- Needed: 750 a year, five for each prosthetic hand; one pattern serves the fingers and the thumb.
- Job: a soft fingertip under a thin glove, so that a grip spreads over what is held.
- It sits on a hard round peg. From the centre of the peg's domed end (radius 4.6 mm), a bead of 9.2 mm diameter runs back 1.8 mm and slopes down to an 8 mm neck at 3 mm. A shoulder, at least 11.6 mm across, stands 8 mm behind the centre.
- Up to 35 N presses on it from the side or the end.
- It must stay on while the glove is pulled on and off, yet be replaceable by hand.
- The glove's tip is 14 mm across inside.

A soft, stretchy cap in hundreds a year justifies one small mould, so this is moulded silicone, with a cavity for the outside and a core for the bore.

The outside is a dome of 6.7 mm radius, which fits the 14 mm glove tip. The skirt runs back 8 mm to the shoulder and tapers to 12 mm across, close to the shoulder's own width.

The bore repeats the peg 0.1 mm smaller all round: 7.8 mm at the neck and 9 mm at the bead. The pad therefore sits under slight stretch, and the 0.6 mm step behind the bead holds it without adhesive. The same stretch lets it come off the mould's core and, later, off the finger.

The wall is 2.2 mm over the dome and 2.1 mm at the skirt's edge, so there is rubber to yield wherever the load comes from.

CAD program (build123d, mm):

```python
"""Tip pad."""

from build123d import *

PAD_R, PAD_SKIRT, PEG_R, PEG_BEAD, PAD_STRETCH = 6.7, 8, 4, 0.6, 0.1


def peg(grown=0):
    """The beaded end of a digit, about Z with the pad's centre at z = 0."""
    r = PEG_R + grown
    with BuildPart() as part:
        with BuildSketch(Plane.XZ):
            with BuildLine():
                Polyline((0, r + PEG_BEAD), (0, -PAD_SKIRT - 1), (r, -PAD_SKIRT - 1), (r, -3), (r + PEG_BEAD, -1.8), (r + PEG_BEAD, 0))
                CenterArc((0, 0), r + PEG_BEAD, 0, 90)
            make_face()
        revolve(axis=Axis.Z)
    return part.part


with BuildPart() as pad:
    with BuildSketch(Plane.XZ):
        with BuildLine():
            Polyline((0, PAD_R), (0, -PAD_SKIRT), (PAD_R - 0.7, -PAD_SKIRT), (PAD_R, 0))
            CenterArc((0, 0), PAD_R, 0, 90)
        make_face()
    revolve(axis=Axis.Z)
    add(peg(-PAD_STRETCH), mode=Mode.SUBTRACT)

result = pad.part
```
